A seated display figure about half a metre tall wears old-fashioned buckled shoes. They are seen from close by, at a table's edge.

Measured from the leg's axis at sole level:

- The leg ends in a flat foot, an oval 23.4 mm wide and 39.4 mm long. Its centre is 6 mm ahead of the axis and its end 24 mm above the base board.
- The sole rests on the board, and the shoe carries only the hollow leg's weight.
- A metal buckle of 13 × 10 mm, flat and 0.9 mm thick, needs a flat seat on the instep.
- The board's edge is 90 mm ahead of the axis. The two legs stand 59 mm apart.
- One shape should do for both feet. 120 a year.

Seen this close, the shoe needs a sole edge, a heel and a tongue with crisp lines. I carve it from pine on the router, the mouth from above and then each side with a ball mill, and paint it. It is symmetrical, so left and right are one piece.

It is about 82 mm long and 38 mm wide, which leaves 21 mm between the feet. The mouth is an oval of 24 × 40 mm with its floor at 24 mm. That gives the leg 0.3 mm all round for glue, and leaves some 3 mm of wood at the sides.

The heel is 20 × 21 mm and stands some 8 mm high below the body, blended into it at R2; the model's 12 mm block runs on into the wood above. Round the forepart, the lowest 4 mm stand 0.9 mm proud as a welt. The tongue stands as proud, and is cut off flat at 45° where the buckle lies.

The model, in build123d:

```python
"""Shoe."""

import math
from itertools import accumulate
from build123d import *

SHOE_FLOOR, SHOE_MOUTH, SHOE_MOUTH_Y = 24, (24, 40), -6
SHOE = [(-19.5, -2, 2, 16, 28, 2, 20), (-18.8, -5, 5, 12, 35, 2.4, 17), (-16.5, -9, 9, 9, 40, 3, 14), (-8, -14, 14, 8, 41, (4, 5), 13), (8, -15.5, 15.5, 8, 35, (4, 5), 12), (22, -16.5, 16.5, 3, 34, (4, 3.4), 7), (30, -17.5, 17.5, 0, 32, (5, 2.8), 4),
        (42, -18, 18, -1, 20, (6, 2.4), 3), (53, -15.5, 15.5, -1, 13, (6, 2.5), 3), (60, -10, 10, 0, 10, (4, 2.5), 3), (62, -3, 3, 1, 6, 2, 3)]  # along -y from the ankle
HEEL_W, HEEL_L, HEEL_Y, HEEL_H, HEEL_BLEND = 20, 21, 3, 12, 2
WELT, WELT_H, WELT_FROM = 0.9, 4, 26  # the edge of the sole stands proud round the forepart
FLAP_W, FLAP_Y, FLAP_Z = 18, (-45, -25), 12  # the tongue under the buckle stands as proud
BUCKLE_AT = (0, -35, 27.7)
BUCKLE_SLOPE = 45


def turned(p, angle, about=(0, 0)):
    c, s, x, y = math.cos(math.radians(angle)), math.sin(math.radians(angle)), p[0] - about[0], p[1] - about[1]
    return about[0] + c * x - s * y, about[1] + s * x + c * y


def polar(origin, length, angle):
    return turned((origin[0] + length, origin[1]), angle, origin)


FORWARD = Plane(origin=(0, 0, 0), x_dir=(1, 0, 0), z_dir=(0, -1, 0))  # rows along -y, with heights for front and back


def stations(rows, count):
    """Rows at even steps, on curves that pass through the given ones and never overshoot them."""
    flat = [(*r[:5], *(r[5] if isinstance(r[5], tuple) else (r[5], r[5])), r[6] if len(r) > 6 else (r[3] + r[4]) / 2) for r in rows]
    steps = [math.hypot(b[0] - a[0], 0.6 * max(abs(v - u) for u, v in zip(a[1:5], b[1:5]))) for a, b in zip(flat, flat[1:])]
    rates = [[(v - u) / h for u, v in zip(a, b)] for a, b, h in zip(flat, flat[1:], steps)]
    slopes = [rates[0], *([2 * p * q / (p + q) if p * q > 0 else 0 for p, q in zip(a, b)] for a, b in zip(rates, rates[1:])), rates[-1]]
    starts, out = [0, *accumulate(steps)], []
    for i in range(count):
        s = i * starts[-1] / (count - 1)
        k = max(j for j in range(len(steps)) if starts[j] <= s)
        t, h = (s - starts[k]) / steps[k], steps[k]
        out.append([(1 + 2 * t) * (1 - t) ** 2 * a + t * (1 - t) ** 2 * h * p + t * t * (3 - 2 * t) * b + t * t * (t - 1) * h * q
                    for a, b, p, q in zip(flat[k], flat[k + 1], slopes[k], slopes[k + 1])])
    return out


def sections(rows, relief=(), wall=0.0, ends=(0, 0), grid=(24, 32), crowd=0.0, at=Plane.XY):
    """The outlines of a sculpted body, to be lofted. wall draws them in (or out, if negative); ends: how far the first and the last
    move inward; grid: outlines, and points on each; crowd gathers the points at the front."""
    laid, faces = stations(rows, grid[0]), []
    low, high = laid[0][0], laid[-1][0]
    girth = max(r[2] - r[1] + r[4] - r[3] for r in laid) / 4
    for z, x0, x1, y0, y1, n_front, n_back, mid in laid:
        half, front, back = (x1 - x0) / 2 - wall, mid - y0 - wall, y1 - mid - wall
        if min(half, (front + back) / 2) < 1.2:
            continue
        height, points = z + (ends[0] * (high - z) - ends[1] * (z - low)) / (high - low), []
        for k in range(grid[1]):
            even = 2 * math.pi * k / grid[1] - math.pi
            a = even - crowd * math.sin(even)
            u, v = math.sin(a), -math.cos(a)
            n = n_front if v < 0 else n_back
            full, rise = (abs(u) ** n + abs(v) ** n) ** (-1 / n), 0
            for place, level, length, breadth, slant, amount in relief:
                along, across = turned((math.remainder(a - math.radians(place), 2 * math.pi) * girth, z - level), -slant)
                rise += amount * math.exp(-(along / length) ** 2 - (across / breadth) ** 2)
            points.append(Vector((x0 + x1) / 2 + (half * full + rise) * u, mid + ((front if v < 0 else back) * full + rise) * v, height))
        outline = Edge.make_spline([at.from_local_coords(p) for p in points], periodic=True, parameters=list(range(grid[1] + 1)))
        faces.append(Face(Wire([outline])))
    return faces


BUCKLE_FRAME = Plane(BUCKLE_AT, x_dir=(1, 0, 0), z_dir=(0, *polar((0, 0), 1, 90 + BUCKLE_SLOPE)))

with BuildPart() as proud:
    with Locations((0, -WELT_FROM, -1)):
        Box(60, 60, WELT_H + 1, align=(Align.CENTER, Align.MAX, Align.MIN))
    with Locations((0, FLAP_Y[0], FLAP_Z)):
        Box(FLAP_W, FLAP_Y[1] - FLAP_Y[0], 40, align=(Align.CENTER, Align.MIN, Align.MIN))
    loft(sections(SHOE, (), -WELT, (-WELT, -WELT), (30, 40), at=FORWARD), mode=Mode.INTERSECT)
with BuildPart() as shoe:
    loft(sections(SHOE, grid=(30, 40), at=FORWARD))
    with BuildSketch():
        with Locations((0, HEEL_Y)):
            RectangleRounded(HEEL_W, HEEL_L, 8)
    extrude(amount=HEEL_H)
    fillet(shoe.edges(Select.NEW), HEEL_BLEND)
    add(proud.part)
    split(bisect_by=Plane.XY)
    with BuildSketch(Plane.XY.offset(SHOE_FLOOR)):
        with Locations((0, SHOE_MOUTH_Y)):
            Ellipse(SHOE_MOUTH[0] / 2, SHOE_MOUTH[1] / 2)
    extrude(amount=30, mode=Mode.SUBTRACT)
    split(bisect_by=BUCKLE_FRAME, keep=Keep.BOTTOM)  # the flat of the latchet

result = shoe.part
```
